On a small tracked machine, the fork that carries each track's rear wheel slides lengthwise between two guides, and this part is one of them. Measure from the face of the end plate it is welded to, which is 100 mm wide and 90 mm high there. The fork's cheek is 78.5 mm high, 8 mm thick and 130 mm long, its outer face 44.5 mm from the track's centre line and bevelled 3 mm along top and bottom. It starts between 0 and 61 mm from the plate, and the wheel's axle lies 106 mm further on. A screw takes the track's tension; the guide takes up to 550 N vertically when the machine climbs a kerb. It works in mud. We need 600 a year.

The cheek has to be held above, below and on its outer side, and a channel does all three in one piece. No standard rolled channel has the size it needs, 90 mm high and 25 mm deep with 5 mm walls, so I fold it from 5 mm S235 sheet with an inside radius of 5 mm. The model draws the corners square; with the cheek in the middle, its bevels clear that radius by 0.3 mm. Inside it is 80 mm high, so the cheek has a gap of 0.75 mm above and below. With its back 50 mm from the centre line, flush with the plate's edge, there is 0.5 mm at the side. The bevels' edges meet the folds' radius before those gaps close, which leaves the cheek 0.5 mm of play up and down and 0.3 mm sideways. That much play lets some mud through without jamming.

At 160 mm long it still holds 99 mm of the cheek when the fork is fully out. The axle is then 167 mm from the weld, so the bending moment is 550 x 0.167 = 92 N m. On a section modulus of about 13,400 mm³, with the folds' corners rounded, that is 7 MPa. The free end of the web has a milled notch, 22 mm deep and 56 mm wide, with 7 mm corner radii.

The model, in CadQuery:

```python
"""Idler guide."""

import cadquery as cq

GUIDE_L = 160
GUIDE_H = 90
GUIDE_W = 25
GUIDE_T = 5
GUIDE_NOTCH = (22, 56)
GUIDE_NOTCH_R = 7


def make_idler_guide():
    """A channel along x from the end plate at x = 0; its height lies along y, and its back, the outer side, is at z = 0."""
    channel = (
        cq.Workplane("XY")
        .box(GUIDE_L, GUIDE_H, GUIDE_W, centered=(False, True, False))
        .cut(
            cq.Workplane("XY", origin=(0, 0, GUIDE_T))
            .box(GUIDE_L, GUIDE_H - 2 * GUIDE_T, GUIDE_W, centered=(False, True, False))
        )
    )
    notch = (
        cq.Workplane("XY", origin=(GUIDE_L, 0, 0))
        .rect(2 * GUIDE_NOTCH[0], GUIDE_NOTCH[1])
        .extrude(GUIDE_T)
        .edges("|Z")
        .fillet(GUIDE_NOTCH_R)
    )
    return channel.cut(notch)


result = make_idler_guide()
```
